This is the crossbar that an operator pulls with both hands to close a heat press. It spans two pairs of steel arms whose inner faces are 378 mm apart. Each pair is 12 mm thick and has one 6.6 mm hole on the bar's axis for an M6 screw. A soft sleeve with a 19 mm bore is pushed over the bar before it is fitted, and must not turn in use. The bar has to stand a pull of 400 N at its middle without bending for good. It sits at the end of a long lever that is lifted 150 times a day, so low weight helps. One per press, 1,000 a year.

A plain round bar does the job. I choose 6061-T6 aluminium, 20 mm in diameter and 378 mm long, which weighs 0.32 kg; the same bar in steel would weigh 0.93 kg. Taken as resting on its ends, it sees 400 x 378 / 4 = 37,800 N mm, and 37,800 / 785 = 48 MPa, far below yield.

The diameter is 1 mm over the sleeve's bore, so the sleeve grips by its own stretch.

Each end is faced square to seat against the arms and tapped M6, 18 mm deep in a 22 mm hole. A 25 mm screw passes 12 mm of arm and engages 13 mm, more than twice its diameter, which suits a thread in aluminium. The ends have a 1 mm chamfer, which helps the sleeve on. Both ends are turned from bar stock.

The model, in FreeCAD:

```python
"""Handle bar."""

import FreeCAD as App
import Part
from FreeCAD import Vector

ARM_X = 195  # each linkage from the middle
BAR_T = 6
HANDLE_D = 20
HANDLE_HOLE = (6, 1, 18, 22)  # thread, pitch, tapped, drilled
HANDLE_L = 2 * (ARM_X - BAR_T)


def round_bar(d, length, edge):
    """A bar along z, about its middle."""
    straight = length / 2 - edge
    half = Part.makeCylinder(d / 2, straight).fuse(
        Part.makeCone(d / 2, d / 2 - edge, edge, Vector(0, 0, straight))
    )
    return half.fuse(half.mirror(Vector(0, 0, 0), Vector(0, 0, 1)))


def tapped(d, pitch, thread, drilled):
    """The room of a blind tapped hole, down from z = 0."""
    core = (d - pitch) / 2
    tip = 0.6 * core
    return Part.makeCylinder(d / 2, thread, Vector(0, 0, -thread)).multiFuse([
        Part.makeCylinder(core, drilled - thread, Vector(0, 0, -drilled)),
        Part.makeCone(0, core, tip, Vector(0, 0, -drilled - tip)),
    ])


hole = tapped(*HANDLE_HOLE)
top = hole.translated(Vector(0, 0, HANDLE_L / 2))
bottom = hole.mirror(Vector(0, 0, 0), Vector(0, 0, 1)).translated(Vector(0, 0, -HANDLE_L / 2))

result = round_bar(HANDLE_D, HANDLE_L, edge=1).cut(top).cut(bottom)
Part.show(result)
```
